We need the power button for a small toy aircraft. A finger presses it from above and it works a tact switch on the circuit board below.

Heights are from the underside of its seat in the body shell, on the button's axis. The hole through the shell is 8.6 mm across, and the outer skin is about 1.8 mm above the seat. The ring around the hole is 10.8 mm across. The switch's plunger is 3.5 mm wide, its top is 4.3 mm below the seat, and it travels 0.25 mm at about 1.6 N. The switch body starts 5.2 mm below the seat.

The button must not fall out, and must never hold the switch down at rest, even with the tolerances of shell, board and switch added up. It goes in from inside the shell. Dry use, bare fingers. 300,000 a year.

The button has to be trapped, guided and a little short of the switch. ABS suits the finger load, and a round moulding parted at its flange needs no side cores.

The body is 8.2 mm across, 0.2 mm clear of the hole all round. It rises 2.6 mm above the seat, about 0.8 mm proud of the skin while the flange is against the seat. With the aircraft on its feet, the button drops through its 0.4 mm of slack on to the plunger and still stands about 0.4 mm proud. With its top at 2.2 mm it would lie flush there, where a finger doesn't easily find it. A 10.2 mm flange, 1 mm thick, overlaps the hole's edge by 0.8 mm and keeps the button in.

A 2 mm stem ends 3.9 mm below the seat. That leaves 0.4 mm of slack above the plunger to take up the tolerances. Full travel is 0.4 + 0.25 = 0.65 mm, and the stem still stops short of the switch body. The inside is cored to 6.2 mm, which leaves 1 mm walls.

The model, in OpenSCAD:

```openscad
// Button. Z counts up from the aircraft's feet; the seat is at z = 46.4.

$fn = 96;

WALL = 1.0;
RIB_DRAFT = 0.6;
LEAD_IN = 0.3;
BUTTON_D = 8.2;
BUTTON_SEAT = 46.4;
BUTTON_TOP = 49.0;  // still proud of the skin when the button rests on the plunger
BUTTON_SLACK = 0.4;
BUTTON_FILLET = 0.4;
BOARD_T = 0.8;
FLIGHT_Z = 37;
PLUNGER_H = 4.3;

stem = FLIGHT_Z + BOARD_T + PLUNGER_H + BUTTON_SLACK;
stem_r = 1;

// Half section of the button: (radius, height) points.
module profile() {
    r = BUTTON_D / 2;
    ceiling = BUTTON_TOP - WALL;
    polygon([
        // A round post, thicker toward its root, with a chamfered tip
        [0, stem],
        [stem_r - LEAD_IN, stem],
        [stem_r, stem + LEAD_IN],
        [stem_r + tan(RIB_DRAFT) * (ceiling - stem), ceiling],
        // The hollow
        [r - WALL, ceiling],
        [r - WALL, BUTTON_SEAT - WALL],
        // The flange
        [r + 1, BUTTON_SEAT - WALL],
        [r + 1, BUTTON_SEAT],
        [r, BUTTON_SEAT],
        // The rounded top edge
        for (i = [0 : $fn / 4])
            let (a = i * 360 / $fn)
            [r - BUTTON_FILLET + BUTTON_FILLET * cos(a),
             BUTTON_TOP - BUTTON_FILLET + BUTTON_FILLET * sin(a)],
        [0, BUTTON_TOP]
    ]);
}

rotate_extrude() profile();
```
